The saddle joins guide blocks, ball nut and carriage table inside a slide; 1,000 a year. Datum: block tops, z 0, at the centre of the four blocks.

- Blocks, 27 wide, at x ±18, y ±53; M3 on 20 x 15. The left pair's inner flanks, x −4.5, are the reference.
- Nut axis z 29, with its 16 mm screw running right through the saddle: body 28 g6, 37 long, flange seat at y −35; flange 48 across, 40 over its upper and lower flats; four M5 on a 38 circle.
- Table at z 55: M4 at ±11, ±14.5; two 4 mm dowels at x −3, y ±14.5.
- Oil comes down at (7, −8) for the nut and (11.5, 8) for a manifold below, 30 x 8 in section, top at z 3.5, M4 at (±7, −4).
- Room: x ±33 up to z 42, ±20 up to z 50, ±17.5 above.
- Stops 352 apart; travel 200 plus 5 each end.

Loads: 400 N down, 1,700 N stall thrust.

Nut and rails must run parallel, so the piece is milled from 6061-T6 bar, with the 28 H7 bore and the flange's seat cut in one set-up, located from the finished faces that bear on the blocks.

The foot length is what the stops leave: 352 − 210 = 142 mm. At 64 mm wide it covers the blocks and stays 1 mm inside the room on each side. It is 8.5 mm thick, so the nut's lower flat passes 0.5 mm above it, and the M3 heads sink in.

A keel 3 mm deep bears on the left blocks' inner flanks and sets the direction. The nut's boss is 38 mm wide, with 5 mm of wall beside the bore. Above z 48 it narrows to a 32 mm neck, 1.5 mm clear of the slot each side.

A cross slot 31 mm long takes the manifold. Where oil comes in from the table and goes out to the manifold, 6.5 mm seats, 1.2 mm deep, squeeze 1.5 mm O-rings by a fifth. The nut has no such seal: only its close fit in the bore holds the oil there.

The part in CadQuery (millimetres):

```python
"""Saddle."""

from math import cos, radians, sin, tan
import cadquery as cq

PITCH = {3: 0.5, 4: 0.7, 5: 0.8, 6: 1.0}
CLEAR = {3: 3.4, 4: 4.5, 5: 5.5}
COUNTERBORE = {3: (6, 3.5), 4: (7.5, 4), 5: (9.5, 5.5)}  # diameter, depth
DRILL_POINT = 140
LEAD_IN, PIN_LEAD_IN = 0.5, 0.3
REAM_STOCK, REAM_ROOM, PRESS = 0.2, 1, 0.02
DOWEL_D = 4
DOWEL_IN = 7
STROKE = 200
OVERTRAVEL = 5
AXIS_Z = 52
BODY_L = 362
RAIL_X = 18
SEAT_Z = 10
BLOCK_W = 27
BLOCK_TOP = 13
BLOCK_Y = 53
BLOCK_HOLES = [(x, y) for x in (-10, 10) for y in (-7.5, 7.5)]
BLOCKS = [(x, y) for y in (-BLOCK_Y, BLOCK_Y) for x in (-RAIL_X, RAIL_X)]
BLOCK_SCREWS = [(x + u, y + v) for x, y in BLOCKS for u, v in BLOCK_HOLES]
M4_THREAD = 9.5
M5_THREAD = 11.5
BUMPER_T = 5
NUT_D = 28
NUT_PCD = 38
NUT_SEAT_L = 38
PASSAGE_D = 18
NUT_OIL_ANGLE = 30
NUT_SCREWS = [(NUT_PCD / 2 * cos(radians(a)), NUT_PCD / 2 * sin(radians(a))) for a in (45, 135, 225, 315)]
TABLE_Z = 78
OILER_Y = 8
TABLE_SCREWS, TABLE_THREAD = [(-11, -14.5), (11, -14.5), (11, 14.5), (-11, 14.5)], 11
TABLE_DOWELS = [(-3, -14.5), (-3, 14.5)]  # off centre, so that the oil ways meet
SADDLE_Z = SEAT_Z + BLOCK_TOP
FOOT_W, FOOT_T = 64, 8.5
FOOT_L = BODY_L - STROKE - 2 * (OVERTRAVEL + BUMPER_T)
BOSS_W, BOSS_L, BOSS_TOP, NECK_W = 38, 70, 71, 32
KEEL_X, KEEL_W, KEEL_L, KEEL_H = BLOCK_W / 2 - RAIL_X, 7, 130, 3
OIL_WAY_D = 3
NUT_DROP, GUIDE_DROP = (NUT_D / 2 * sin(radians(NUT_OIL_ANGLE)), -OILER_Y), (11.5, OILER_Y)
OIL_DROPS, NUT_DROP_L = [NUT_DROP, GUIDE_DROP], 16
SEAL_SEAT_D = 6.5
SEAL_SEAT = 1.2
MANIFOLD_L = 30
MANIFOLD_T = 8
MANIFOLD_UP = 3.5
MANIFOLD_PLAY = 0.5
MANIFOLD_SCREWS = [(-7, -4), (7, -4)]
UP = (True, True, False)


def on_top(z):
    return cq.Workplane("XY", origin=(0, 0, z))


def on_bottom(z):
    """A face that looks down; its local y runs along -Y."""
    return cq.Workplane(cq.Plane(origin=(0, 0, z), xDir=(1, 0, 0), normal=(0, 0, -1)))


def from_below(points):
    return [(x, -y) for x, y in points]


def point_length(d):
    return d / 2 / tan(radians(DRILL_POINT / 2))


def core_depth(d, thread):
    return thread + 3 * PITCH[d]


def turned(*profile):
    """A cutter below the origin, from its (radius, z) profile."""
    return cq.Workplane("XZ").polyline([(0, 0), *profile]).close().revolve(360, (0, 0, 0), (0, 1, 0)).val()


def drill_end(d, depth):
    return [(d / 2, -depth), (0, -depth - point_length(d))]


def drilled(d, depth):
    return turned((d / 2, 0), *drill_end(d, depth))


def tapped(d, thread):
    core = d - PITCH[d]
    return turned((d / 2, 0), (d / 2, -thread), (core / 2, -thread), *drill_end(core, core_depth(d, thread)))


def reamed(d, depth, tight=0):
    r, core = (d - tight) / 2, d - REAM_STOCK
    return turned(
        (r + PIN_LEAD_IN, 0),
        (r, -PIN_LEAD_IN),
        (r, -depth),
        (core / 2, -depth),
        *drill_end(core, depth + REAM_ROOM),
    )


axis, top = AXIS_Z - SADDLE_Z, TABLE_Z - SADDLE_Z
nut_bore = turned(
    (NUT_D / 2 + LEAD_IN, 0),
    (NUT_D / 2, -LEAD_IN),
    (NUT_D / 2, -NUT_SEAT_L),  # H7 for the 1610 nut
    (PASSAGE_D / 2, -NUT_SEAT_L),
    (PASSAGE_D / 2, -BOSS_L),
    (0, -BOSS_L),
)

saddle = (
    cq.Workplane("XY", origin=(KEEL_X + KEEL_W / 2, 0, -KEEL_H))
    .box(KEEL_W, KEEL_L, KEEL_H, centered=UP)
    .faces("<Z")
    .edges()
    .chamfer(PIN_LEAD_IN)
    .union(cq.Workplane("XY").box(FOOT_W, FOOT_L, FOOT_T, centered=UP))
    .union(cq.Workplane("XY").box(BOSS_W, BOSS_L, BOSS_TOP - SADDLE_Z, centered=UP))
    .union(cq.Workplane("XY").box(NECK_W, BOSS_L, top, centered=UP))
    .cut(on_top(MANIFOLD_UP - MANIFOLD_T).box(FOOT_W, MANIFOLD_L + 2 * MANIFOLD_PLAY, MANIFOLD_T, centered=UP))
)

saddle = (
    saddle.copyWorkplane(cq.Workplane("XZ", origin=(0, -BOSS_L / 2, axis)))
    .pushPoints([(0, 0)])
    .cutEach(lambda loc: nut_bore.moved(loc), True)
    .pushPoints(NUT_SCREWS)
    .cutEach(lambda loc: tapped(5, M5_THREAD).moved(loc), True)
)

saddle = (
    saddle.copyWorkplane(on_top(FOOT_T))
    .pushPoints(BLOCK_SCREWS)
    .cboreHole(CLEAR[3], *COUNTERBORE[3])
)

saddle = (
    saddle.copyWorkplane(on_top(top))
    .pushPoints(TABLE_SCREWS)
    .cutEach(lambda loc: tapped(4, TABLE_THREAD).moved(loc), True)
    .pushPoints(TABLE_DOWELS)
    .cutEach(lambda loc: reamed(DOWEL_D, DOWEL_IN, PRESS).moved(loc), True)
    .pushPoints(OIL_DROPS)
    .hole(SEAL_SEAT_D, SEAL_SEAT)
    .pushPoints([NUT_DROP])
    .cutEach(lambda loc: drilled(OIL_WAY_D, NUT_DROP_L).moved(loc), True)
)

saddle = (
    saddle.copyWorkplane(on_bottom(MANIFOLD_UP))
    .pushPoints(from_below([GUIDE_DROP]))
    .cboreHole(OIL_WAY_D, SEAL_SEAT_D, SEAL_SEAT)
    .pushPoints(from_below(MANIFOLD_SCREWS))
    .cutEach(lambda loc: tapped(4, M4_THREAD).moved(loc), True)
)

result = saddle
```
